Turn a rod's push and pull through 90 degrees: 150 of these a year, and there's no budget for dies.

All positions are from the pivot axis. The rod's 5/16 inch pin is at 63.5 mm on one arm. At 63.5 mm on the other, square to the first, a 7.11 mm square block must be driven sideways. It moves in a straight line while the crank swings up to 10 degrees to either side, so it drifts 1 mm outward along the arm. The pivot is a bronze bush, 11.15 mm outside and 6.35 mm long; its upper end may stand out. The crank lies between two flat faces 19 mm across and 4.68 mm apart and needs 0.08 mm of float. The rod's force reaches 580 N with a jolt, in both directions. Operators see this part, and oil gets on it.

Without dies, a flat crank cut from plate is the obvious form. It is laser-cut from 3/16 inch prehardened 42CrMo4 and ground to 4.6 mm, which leaves the 0.08 mm of float.

The driven arm ends in an open fork, because the block drifts along it. The slot is 7.14 mm wide and its flanks are hardened and ground. The tines are the weak spot. At full swing the force acts about 8.5 mm from the critical section, which is 4.5 mm wide: 580 x 8.5 / 15.5 = 320 MPa. The slot therefore ends in a full radius, and this root is milled after the laser.

The hub is 19.05 mm across. Over the bush's hole, the rod's moment gives 580 x 63.5 / 223 = 165 MPa. The inner corner between the arms has an 11 mm radius and is also milled clean.

The eye is reamed to 8 mm, a running fit on the rod's pin. All but the running faces is painted.

The part in CadQuery (millimetres):

```python
"""Bell crank."""

import math
import cadquery as cq

INCH = 25.4
MOUTH = 0.3  # chamfer at the holes and edges of the top face
ARM = 5 / 2 * INCH  # pivot to the driven block, and pivot to eye
FORK_ARM_L, EYE_ARM_L = 70, 71
HUB_D, CRANK_T = 3 / 4 * INCH, 4.6  # ground from 3/16 inch plate
EYE_END_W, FORK_END_W = INCH / 2, 15
EYE_D = 8  # a running fit on the 5/16 inch pin of the rod that drives it
CROTCH_R, TIP_R, FORK_TIP_R = 11, 1.6, 0.8
FORK_W, FORK_ROOT = 9 / 32 * INCH, 9 / 4 * INCH  # the slot, and the centre of its round end
BUSH_OD = 7 / 16 * INCH


def arm_flank(length, end_w):
    """An arm's edge runs from its end to touch the hub circle: its half width at the pivot, and its taper."""
    lean = math.pi / 2 - math.atan2(end_w / 2, length) - math.acos(HUB_D / 2 / math.hypot(length, end_w / 2))
    return HUB_D / 2 / math.cos(lean), math.tan(lean)


def crank_corners():
    """The crank's outline, anticlockwise: x, y and radius of each corner."""
    (fork, fork_taper), (eye, eye_taper) = arm_flank(FORK_ARM_L, FORK_END_W), arm_flank(EYE_ARM_L, EYE_END_W)
    k = 1 - fork_taper * eye_taper
    heel = ((eye + eye_taper * fork) / k, (fork + fork_taper * eye) / k)
    crotch = ((eye_taper * fork - eye) / k, (fork_taper * eye - fork) / k)
    return [(*heel, HUB_D / 2), (-FORK_ARM_L, FORK_END_W / 2, TIP_R), (-FORK_ARM_L, -FORK_END_W / 2, TIP_R), (*crotch, CROTCH_R),
            (-EYE_END_W / 2, -EYE_ARM_L, TIP_R), (EYE_END_W / 2, -EYE_ARM_L, TIP_R)]


def round_corner(body, x, y, radius):
    """Round the upright edge at x, y."""
    return body.edges(cq.selectors.NearestToPointSelector((x, y, CRANK_T / 2))).fillet(radius)


corners = crank_corners()
crank = cq.Workplane("XY").polyline([(x, y) for x, y, _ in corners]).close().extrude(CRANK_T)
for x, y, radius in corners:
    crank = round_corner(crank, x, y, radius)

slot = (
    cq.Workplane("XY")
    .center(-FORK_ARM_L, 0)
    .slot2D(2 * (FORK_ARM_L - FORK_ROOT) + FORK_W, FORK_W)
    .extrude(CRANK_T)
)
crank = crank.cut(slot)
for y in (-FORK_W / 2, FORK_W / 2):
    crank = round_corner(crank, -FORK_ARM_L, y, FORK_TIP_R)

crank = (
    crank.faces(">Z")
    .workplane(origin=(0, 0, CRANK_T))
    .pushPoints([(0, 0)])
    .hole(BUSH_OD)
    .pushPoints([(0, -ARM)])
    .hole(EYE_D)
)
result = crank.faces(">Z").edges().chamfer(MOUTH)
```
